This is the shaft of a small direct-drive gimbal motor, and it also carries the next gimbal link. Measure along the axis from the motor's mounting face, rearward positive.

Two 4 x 9 x 4 mm bearings sit at -1 to 3 and 8 to 12 mm; their inner rings are about 5.6 mm across. The link's face is at -4 mm, with a 4 mm centring hole and three 2.2 mm holes on a 9.5 mm circle. Whatever meets it must pass a 15 mm opening. At the back, the rotor's cap has a 3 mm bore from 12.8 to 17.5 mm and an M2 set screw at 15.4. A spring washer, 4.4 mm inside, works in the 0.8 mm before the cap.

Peak torque is 0.05 N m. A 3 g landing puts 5.3 N on the link, 64 mm ahead of the front bearing. The motor must come apart without pressing on the bearings. Outdoor use; 4,000 a year.

The landing load is modest: 5.3 × 64 = 339 N mm on a 4 mm journal is about 54 MPa. Damp and wear decide the material: hardened stainless 420 resists rust and keeps a ground finish where the rings slip on.

The shaft is turned in one piece, then hardened and its fits ground. The journal is 3.992 mm, a slip fit in both bearings. A 5.4 mm collar ahead of it bears on the front inner ring only. The journal runs to 12.8 mm and ends in a shoulder, so the cap stops there and the washer keeps its 0.8 mm.

Behind the shoulder the end is 2.99 mm with a flat for the set screw, so torque doesn't rely on friction and a burr can't jam the cap. In front, a 14 mm flange, 2.5 mm thick, passes the opening and has three M2 threads. A 3.98 mm nose, 1.5 mm long, centres the link. The slip fits and 0.3 mm chamfers let it all come apart by hand.

The model, in build123d:

```python
"""Motor shaft."""

from math import cos, radians, sin
from build123d import *

M2 = 2
PILOT_L = 1
BEARING_BORE = 4
JOURNAL_D = BEARING_BORE - 0.008
STEM_TOP = 12
CAP_WEB_Z = 13.4
CAP_TOP = 17.5
CAP_HUB_D = 5.4
WAVE_H = 0.8
SHOULDER_Z, CAP_BORE, CAP_PLAY, SHAFT_FLAT = STEM_TOP + WAVE_H, 3, 0.01, 1.2  # the cap slips on up to this shoulder of the shaft
FLANGE_D, FLANGE_T, FLANGE_Z, NOSE_L, NOSE_PLAY = 14, 2.5, -4, 1.5, 0.02
FLANGE_SCREW_R, FLANGE_SCREW_ANGLES = 4.75, (60, 180, 300)
LEAD_IN = 0.3  # chamfer of every end that goes into a fit


def turned(x, y, angle):
    return x * cos(radians(angle)) - y * sin(radians(angle)), x * sin(radians(angle)) + y * cos(radians(angle))


def turning(points):
    """Half a section through the z axis, as (radius, z)."""
    with BuildSketch(Plane.XZ) as section:
        Polygon(*points, align=None)
    return section.sketch


def circles_of(part, diameter, *heights):
    """The round edges of that diameter about z, at those heights."""
    return [e for e in part.edges().filter_by(GeomType.CIRCLE) if abs(2 * e.radius - diameter) < 0.001 and any(abs(e.arc_center.Z - z) < 0.001 for z in heights)]


nose, back, end = (BEARING_BORE - NOSE_PLAY) / 2, FLANGE_Z + FLANGE_T, (CAP_BORE - CAP_PLAY) / 2
with BuildPart() as shaft:
    revolve(turning([(0, FLANGE_Z - NOSE_L), (nose, FLANGE_Z - NOSE_L), (nose, FLANGE_Z), (FLANGE_D / 2, FLANGE_Z), (FLANGE_D / 2, back), (CAP_HUB_D / 2, back),
                     (CAP_HUB_D / 2, -PILOT_L), (JOURNAL_D / 2, -PILOT_L), (JOURNAL_D / 2, SHOULDER_Z), (end, SHOULDER_Z), (end, CAP_TOP), (0, CAP_TOP)]), Axis.Z)
    chamfer(circles_of(shaft, 2 * nose, FLANGE_Z - NOSE_L) + circles_of(shaft, 2 * end, CAP_TOP), LEAD_IN)
    with Locations((SHAFT_FLAT, 0, CAP_WEB_Z)):  # the set screw's flat
        Box(CAP_BORE, CAP_BORE, CAP_TOP, align=(Align.MIN, Align.CENTER, Align.MIN), mode=Mode.SUBTRACT)
    with Locations(*[turned(FLANGE_SCREW_R, 0, a) for a in FLANGE_SCREW_ANGLES]):
        Hole(M2 / 2)

result = shaft.part
```
